Copper at up to 530 V lies in the iron slots of a motor stator and must be kept off the metal. Design the lining for one slot.

Radii are from the motor's axis. The slot runs from 37.5 mm, where it is 7.1 mm wide, to 52.5 mm, where it is 12.4 mm wide, with 2.5 mm corners at the bottom. A 2.5 mm mouth opens inward through the tooth tips. The core is 171.5 mm long. After winding, a wedge 6.2 mm wide and 1 mm thick slides in to close the mouth.

Allow 3 mm of surface path from copper to iron everywhere, including both ends. Leave about 125 mm² for the winding. Wires are pulled in by hand, the winding reaches about 130 °C, and resin later fixes everything. We use 27,000 a year.

The liner takes room from the copper, so it is thin: 0.25 mm aramid-faced polyester film. It follows the slot's sides and rounded bottom and leaves about 125 mm² under the wedge.

It is 177.5 mm long, so a 3 mm cuff stands out at each end of the core and gives the surface path there.

The mouth is the harder place. Sides that simply stopped at the wedge would leave copper close to the tooth tips. The film therefore turns in beneath the tips as two lips, which stop at the 2.5 mm mouth so that wires can enter. The path runs up the wedge's 1 mm edge, along 1.85 mm of lip and over its 0.25 mm edge, 3.1 mm in all.

The blank is cut flat with a steel-rule die and folded hot over a form, the lips first and then the sides.

The part in CadQuery (millimetres):

```python
"""Slot liner. Its lips turn in between the tooth tips and the wedge: 3 mm of path from copper to iron, as at the cuffs."""

from math import cos, radians, tan
import cadquery as cq

SHEET = 0.35
LAMINATIONS = 490
STACK_L = SHEET * LAMINATIONS
SLOTS, TOOTH_W, SLOT_MOUTH, SLOT_FROM, SLOT_TO, SLOT_CORNER = 18, 6, 2.5, 37.5, 52.5, 2.5
SLOT_PITCH = 360 / SLOTS
LINER_T = 0.25
LIP_CORNER = 0.5
CUFF = 3
LINER_L = STACK_L + 2 * CUFF


def slope(angle):
    return tan(radians(angle))


def slot_half_width(radius, inset=0.0):
    """Half a slot's width between parallel teeth."""
    return radius * slope(SLOT_PITCH / 2) - (TOOTH_W / 2 + inset) / cos(radians(SLOT_PITCH / 2))


def slot(start, inset, mouth_corner):
    """A slot along +x from that radius to its round-cornered bottom."""
    end = SLOT_TO - inset
    start_w, end_w = slot_half_width(start, inset), slot_half_width(end, inset)
    return (
        cq.Sketch()
        .polygon([(start, -start_w), (end, -end_w), (end, end_w), (start, start_w), (start, -start_w)])
        .vertices(">X")
        .fillet(SLOT_CORNER - inset)
        .reset()
        .vertices("<X")
        .fillet(mouth_corner)
        .reset()
    )


WEDGE_FROM = SLOT_FROM + LINER_T

base = cq.Workplane("XY", origin=(0, 0, -CUFF))
bore = base.placeSketch(slot(WEDGE_FROM, LINER_T, LIP_CORNER - LINER_T)).extrude(LINER_L)
mouth = base.center(SLOT_FROM, 0).rect(4 * LINER_T, SLOT_MOUTH).extrude(LINER_L)

liner = (
    base.placeSketch(slot(SLOT_FROM, 0, LIP_CORNER))
    .extrude(LINER_L)
    .cut(bore)
    .cut(mouth)
)

result = liner
```
